- Joins a load manipulator's column to its steel ballast slab.
- Datum: the column's axis at the slab's top face.
- Slab: four M20 threads on a 700 mm square.
- Column: steel tube, 194 mm outside, 10 mm wall, with four ribs on the diagonals that reach out to 310 mm radius.
- An air coupling with an M12 stud stands at (140, -10).
- Fork pockets pass over the M20 bolts, 50 mm above the slab. Washers and heads take 15.5 mm of that. The pockets' pads leave 1,070 mm free between them.
- Load: about 15 kNm of bending, from any direction.
- Water that gets into the column must run out.
- 150 a year.

With the load over one corner, a single bolt takes 15 kNm / 0.99 m = 15 kN. It pulls on the plate 185 mm beyond the rib's tip. If the force spreads over 370 mm of width, a 25.4 mm plate sees about 70 MPa, which suits structural steel S355. Plate and bolt head together stand 41 mm high, so the pockets clear them by 9 mm.

The plate is an 800 mm square, laser-cut, which leaves 50 mm from each bolt to the edge. Its bolt holes are 25 mm, so the slab's threads may lie 2.5 mm off. A 120 mm hole in the middle lets water out of the column, but only down to the slab, which is solid there. The plate lies flat on it, so with the hole alone the water would stand there and rust the joint. A groove milled in the underside, 10 mm wide and 5 mm deep, therefore leads it 340 mm from the hole to the middle of the edge at -x. It runs midway between two ribs, clear of the strips that the bolts bend. The coupling's hole is tapped straight into the plate, which needs no nut underneath. Plate and column are painted together.

The part in build123d (millimetres):

```python
"""Foot plate."""

import math
from build123d import *

T25 = 25.4
COUPLING_AT = (140, -10)
FOOT_PLATE, FOOT_PLATE_BOLTS = 800, 700
DRAIN_W, DRAIN_DEPTH = 10, 5  # groove in the underside
UP, DOWN, FRONT, REAR, NEAR, FAR = (Vector(v) for v in ((0, 0, 1), (0, 0, -1), (-1, 0, 0), (1, 0, 0), (0, -1, 0), (0, 1, 0)))


def polar(r, angle, z=0):
    return Vector(r * math.cos(math.radians(angle)), r * math.sin(math.radians(angle)), z)


def square(a, b, z=0):
    return [Vector(i * a / 2, j * b / 2, z) for i in (-1, 1) for j in (-1, 1)]


def level(points, z):
    return [Vector(x, y, z) for x, y in points]


def slope(a, b):
    """Angle from a to b in a side view."""
    d = Vector(b) - Vector(a)
    return math.degrees(math.atan2(d.Y, d.X))


def span(a, b):
    return (Vector(b) - Vector(a)).length


def around(*rounds):
    """A sketch drawn anticlockwise round circles (x, y, r): r = 0 is a sharp corner, r < 0 a hollow."""
    rounds = [(Vector(x, y), r) for x, y, r in rounds]
    normals = [slope(a, b) - math.degrees(math.acos((ra - rb) / span(a, b))) for (a, ra), (b, rb) in zip(rounds, rounds[1:] + rounds[:1])]
    with BuildSketch() as sketch:
        with BuildLine():
            for k, (centre, r) in enumerate(rounds):
                last, (following, rf) = normals[k - 1], rounds[(k + 1) % len(rounds)]
                turn = (normals[k] - last) % 360 if r > 0 else -((last - normals[k]) % 360)
                if r:
                    ThreePointArc(*[centre + polar(r, last + turn * f) for f in (0, 0.5, 1)])
                Line(centre + polar(r, normals[k]), following + polar(rf, normals[k]))
        make_face()
    return sketch.sketch


def outline(*corners):
    """A sketch through corners (x, y), anticlockwise; (x, y, r) rounds that corner."""
    points, rounds = [Vector(c[0], c[1]) for c in corners], []
    for k, corner in enumerate(corners):
        a, b = (points[k] - points[k - 1]).normalized(), (points[(k + 1) % len(points)] - points[k]).normalized()
        r = math.copysign(corner[2], a.cross(b).Z) if len(corner) > 2 else 0
        centre = points[k] + UP.cross(a + b) * (r / (1 + a.dot(b)))
        rounds.append((centre.X, centre.Y, r))
    return around(*rounds)


def half_section(*corners):
    """Half of a turned piece through corners (diameter, z); (diameter, z, c) chamfers that corner."""
    points, path = [Vector(c[0] / 2, c[1]) for c in corners], []
    for k, corner in enumerate(corners):
        beside = (points[k - 1], points[(k + 1) % len(points)])
        path += [points[k] + (p - points[k]).normalized() * corner[2] for p in beside] if len(corner) > 2 else [points[k]]
    with BuildSketch(Plane.XZ) as sketch:
        Polygon(*path, align=None)
    return sketch.sketch


def rectangle(a, b, r=0):
    return outline(*[(i * a / 2, j * b / 2, r) for i, j in ((-1, -1), (1, -1), (1, 1), (-1, 1))])


def at(point, way=UP, x_dir=None):
    """A place whose z axis points that way."""
    return Plane(Vector(point), x_dir or (REAR if abs(way.X) < 0.9 else FAR).cross(way).cross(-way), way).location


def hole(spots, d, depth, way=DOWN, point=False):
    """Holes from the spots along way; with point, they end in the drill's cone."""
    tip = d / 2 / math.tan(math.radians(59)) if point else 0
    with Locations(*[at(spot, -way) for spot in spots]):
        add(Solid.revolve(half_section((0, 0), (d, 0), (d, -depth), (0, -depth - tip)).face(), 360, Axis.Z), mode=Mode.SUBTRACT)


with BuildPart() as part:
    extrude(rectangle(FOOT_PLATE, FOOT_PLATE, 10), T25, UP)
    hole(square(FOOT_PLATE_BOLTS, FOOT_PLATE_BOLTS, T25), 25, T25)
    hole([(0, 0, T25)], 120, T25)  # drains the column
    Box(FOOT_PLATE / 2, DRAIN_W, DRAIN_DEPTH, align=(Align.MAX, Align.CENTER, Align.MIN), mode=Mode.SUBTRACT)  # leads the water out over the slab, to the edge at -x
    hole(level([COUPLING_AT], T25), 12, T25)

result = part.part
```
